- Cross member in the base of a self-driving picking rack; the same piece serves at both ends and in the middle.
- Datum: outer vertical face x = 0, mid-length y = 0, underside z = 0.
- It rests on two ledges at y = ±277 and fits between side webs 716 mm apart. Flanges above leave 76 mm of height; each joins its web in a bend of 2 mm inside radius.
- Posts are joined to the outer face from z = 18 upward, at y = ±317 and beside the centre.
- At each end, two M8 cap screws with 13 mm heads must be reached from above, straight through this member: x = 14, y = ±288 and ±348.
- Worst load: when the parking brakes close at speed, the goods push with 900 N along x. Half of it reaches this member, 750 mm above its axis. The side webs take the twist.
- Indoor, dry. 1,500 a year.

Twist decides the section. 450 N × 750 mm is 338 N m, half of it to each end. In a closed 75 × 40 × 2 tube that is 169,000 / (2 × 2,770 × 2) = 15 MPa of shear. An open channel of the same sheet would see about 169,000 × 2 / 400 = 845 MPa, far beyond S235.

So the rail is stock tube, sawn to 715.4 mm, which leaves 0.6 mm between the webs for fitting before welding. The tube's 75 mm height leaves 1 mm under the flanges. At that level each bend stands 2 − √(2² − 1²) = 0.27 mm out from its web, so square top edges at the ends would have only 0.06 mm in all, less than a saw holds. Both are therefore bevelled 1 mm × 45° after sawing, which gives back the whole 0.6 mm.

Four 14 mm holes run through top and bottom walls, so the screws and their key pass right through. They interrupt the walls near the ends, but even at four times the plain shear the edge sees about 60 MPa. Five 5.5 mm holes lie along the inner face.

CAD program (FreeCAD, mm):

```python
"""End rail. It lies on the side rails' lips and butts against their webs.

Here z = 0 is the tube's mid-height, 37.5 above its underside; LIP_Z and END_HOLE_Z are heights above the floor.
"""

import FreeCAD as App
import Part
from FreeCAD import Vector

RACK_L = 1000
RACK_T = 2
LIP_Z = 177
END_RAIL_L, END_RAIL_W, END_RAIL_H, END_RAIL_R = 715.4, 40, 75, 4  # a closed tube takes the posts' moments to the side rails
END_RAIL_MID, END_HOLE_Z, END_HOLES = LIP_Z + END_RAIL_H / 2, 242, 5
END_BEVEL = 1  # clears the bends under the side rails' flanges
KEY_HOLE_D = 14  # lets a mounting screw and its key through
HOLE_D, HOLE_PITCH = 5.5, 22.2
WHEELBASE, TRACK = 940, 636
M8_HOLES = tuple((x, y) for x in (16, -64) for y in (-30, 30))


def rounded_bar(width, height, radius):
    """A bar along y, as long as the rail, with its four long edges rounded."""
    bar = Part.makeBox(width, END_RAIL_L, height, Vector((END_RAIL_W - width) / 2, -END_RAIL_L / 2, -height / 2))
    return bar.makeFillet(radius, [e for e in bar.Edges if abs(e.Length - END_RAIL_L) < 1e-4])


END_KEY_HOLES = [((RACK_L - WHEELBASE) / 2 - x, side * (TRACK / 2 + y)) for side in (-1, 1) for x, y in M8_HOLES if x > 0]
END_HOLE_Y = [2 * HOLE_PITCH * (k - END_HOLES // 2) for k in range(END_HOLES)]

rail = rounded_bar(END_RAIL_W, END_RAIL_H, END_RAIL_R)
rail = rail.cut(rounded_bar(END_RAIL_W - 2 * RACK_T, END_RAIL_H - 2 * RACK_T, END_RAIL_R - RACK_T))
for x, y in END_KEY_HOLES:
    rail = rail.cut(Part.makeCylinder(KEY_HOLE_D / 2, END_RAIL_H, Vector(x, y, -END_RAIL_H / 2)))
for y in END_HOLE_Y:
    rail = rail.cut(Part.makeCylinder(HOLE_D / 2, RACK_T, Vector(END_RAIL_W - RACK_T, y, END_HOLE_Z - END_RAIL_MID), Vector(1, 0, 0)))
# the top edge of each end, at 45 degrees
for side in (-1, 1):
    bevel = Part.makeBox(END_RAIL_W, 3 * END_BEVEL, END_BEVEL, Vector(-END_RAIL_W / 2, -1.5 * END_BEVEL, 0))
    place = App.Placement(
        Vector(END_RAIL_W / 2, side * (END_RAIL_L - END_BEVEL) / 2, (END_RAIL_H - END_BEVEL) / 2),
        App.Rotation(Vector(1, 0, 0), -side * 45),
    )
    rail = rail.cut(bevel.transformed(place.toMatrix()))

result = rail.removeSplitter()
Part.show(result)
```
